This is the fixed core of a propeller motor that also has to work upside down. From the mounting face, which has a 47 mm spigot bore and four M6 threads on a 72 mm circle, a stator with a 100 mm bore sits between 36 and 66 mm. A 20 mm shaft runs in two 20 × 42 × 12 mm bearings that start at 6 and 46 mm, with the propeller 95 mm out. The stator gives up to 50 N m, and thrust reaches 550 N either way.

Three 6 mm leads run from below the stator to a 20 mm hole in the mounting face, 36 mm off the axis and midway between two threads. A 5 mm pin must lock the rotor at 27 mm, from the side opposite that hole. Rain gets in. Yearly need is 400.

Bearings and stator must share one axis, so their seats are turned on one piece of 6061-T6.

The stator is pressed on with 0.08 mm of interference against a 106 mm shoulder. A 6 mm dowel keys it: 50 N m at 48.5 mm is 1.03 kN, which friction needn't carry alone.

The outer bearing sits between a shoulder and a circlip, and takes thrust both ways. The inner seat is a slide fit with 1 mm of float and a groove for a second circlip, which backs a wave washer. Heat therefore can't jam the bearings against each other.

Eight 20 mm wells between the bearing bore and the stator seat save weight and leave walls of 4 to 5 mm beside the seats, 3.75 mm behind the outer circlip's groove, and 3.1 mm at the wells' floors, where the neck tapers in. Four give access to the mounting screws over a 6 mm floor, and one takes the leads, through a hole in its floor that leaves only 2 mm of the neck at the mounting face. A 3 mm drain leads out of each well at its floor, and a 5.2 mm side hole takes the locking pin.

The model, in CadQuery:

```python
"""Stator carrier."""

import math
import cadquery as cq

CLEAR = {3: 3.4, 4: 4.5, 5: 5.5, 6: 6.6, 8: 9}
PIN_GRIP = 0.03
PARK_D = 5
PARK_PLAY = 0.2
PARK_Z = 27
SPIGOT_D, SPIGOT_DEPTH, NECK_D, SHOULDER_D, NECK_Z = 47, 3, 96, 106, 26
STATOR_BORE = 100
STATOR_Z = 36
STACK = 30
PRESS = 0.08
KEY_D, KEY_LENGTH, KEY_PCD = 6, 16, 97  # a dowel keys the stator to its carrier
BEARING = (20, 42, 12)
BEARING_Z = (6, 46)
BEARING_LAND = 37
CIRCLIP, CIRCLIP_GROOVE = (1.75, 4.1, 5.9), (44.5, 1.85)  # DIN 472 42: thickness, width, lugs
WAVE_WASHER, FLOAT = (41.5, 35, 2.5), 1  # the outer bearing is located, and the inner one floats on this washer: outside, bore, fitted height
MOTOR_PCD, MOTOR_WELL, MOTOR_FLOOR = 72, 20, 6


def eased(profile):
    """A turned profile (r, z) with a chamfer at each corner that carries a third number."""
    points = []
    for k, (r, z, *size) in enumerate(profile):
        for near in (profile[k - 1], profile[(k + 1) % len(profile)]) if size else ():
            span = math.hypot(near[0] - r, near[1] - z)
            points.append((r + (near[0] - r) * size[0] / span, z + (near[1] - z) * size[0] / span))
        points += [] if size else [(r, z)]
    return points


def ring(pcd, count, start=0):
    return [(pcd / 2 * math.cos(a), pcd / 2 * math.sin(a)) for a in (math.radians(start + 360 * k / count) for k in range(count))]


MOTOR_SCREWS = ring(MOTOR_PCD, 4, 45)
LEAD_AT = (0, MOTOR_PCD / 2)
CARRIER_TOP = STATOR_Z + STACK
SEAT_R, RING_R, FLOAT_R = (STATOR_BORE + PRESS) / 2, BEARING[1] / 2 - 0.01, BEARING[1] / 2 + 0.01  # the outer bearing's seat is 42 N7, the inner one's 42 G7
LAND_Z, HUB_Z = BEARING_Z[0] + BEARING[2] + FLOAT, BEARING_Z[1] + BEARING[2]
CIRCLIP_Z = (BEARING_Z[0] - WAVE_WASHER[2] - CIRCLIP[0], HUB_Z)
CARRIER = [(FLOAT_R, -SPIGOT_DEPTH, 0.5), (SPIGOT_D / 2 - 0.02, -SPIGOT_DEPTH, 0.5), (SPIGOT_D / 2 - 0.02, 0), (NECK_D / 2, 0), (SHOULDER_D / 2, NECK_Z), (SHOULDER_D / 2, STATOR_Z),
           (SEAT_R, STATOR_Z), (SEAT_R, CARRIER_TOP, 1), (RING_R, CARRIER_TOP, 1), (RING_R, BEARING_Z[1]), (BEARING_LAND / 2, BEARING_Z[1]),
           (BEARING_LAND / 2, LAND_Z), (FLOAT_R, LAND_Z)]
WELLS, LEAD_Z, KEY_AT = ring(MOTOR_PCD, 8), 23, ring(KEY_PCD, 1, 22.5)[0]
DRAIN_D, DRAIN_Z, DRAIN_DEPTH = 3, MOTOR_FLOOR + 1, 6  # rain runs out of each well

part = cq.Workplane("XZ").polyline(eased(CARRIER)).close().revolve(360, (0, 0, 0), (0, 1, 0))

for z in CIRCLIP_Z:
    part = part.cut(cq.Workplane("XY", origin=(0, 0, z)).circle(CIRCLIP_GROOVE[0] / 2).extrude(CIRCLIP_GROOVE[1]))

wells = cq.Workplane("XY", origin=(0, 0, MOTOR_FLOOR)).pushPoints(WELLS).circle(MOTOR_WELL / 2).extrude(CARRIER_TOP)
screws = cq.Workplane("XY").pushPoints(MOTOR_SCREWS).circle(CLEAR[6] / 2).extrude(MOTOR_FLOOR)
lead = cq.Workplane("XY").center(*LEAD_AT).circle(MOTOR_WELL / 2).extrude(MOTOR_FLOOR)
lead_exit = cq.Workplane("XZ", origin=(*LEAD_AT, LEAD_Z)).circle((MOTOR_WELL - 0.5) / 2).extrude(-SHOULDER_D)
key = cq.Workplane("XY", origin=(*KEY_AT, CARRIER_TOP)).circle((KEY_D - PIN_GRIP) / 2).extrude(-KEY_LENGTH)
park = cq.Workplane("XZ", origin=(0, -MOTOR_PCD / 2, PARK_Z)).circle((PARK_D + PARK_PLAY) / 2).extrude(SHOULDER_D)
part = part.cut(wells).cut(screws).cut(lead).cut(lead_exit).cut(key).cut(park)

drain = cq.Workplane("YZ", origin=(NECK_D / 2 - DRAIN_DEPTH, 0, DRAIN_Z)).circle(DRAIN_D / 2).extrude(2 * DRAIN_DEPTH)
for k in range(len(WELLS)):
    part = part.cut(drain.rotate((0, 0, 0), (0, 0, 1), 360 * k / len(WELLS)))

result = part
```
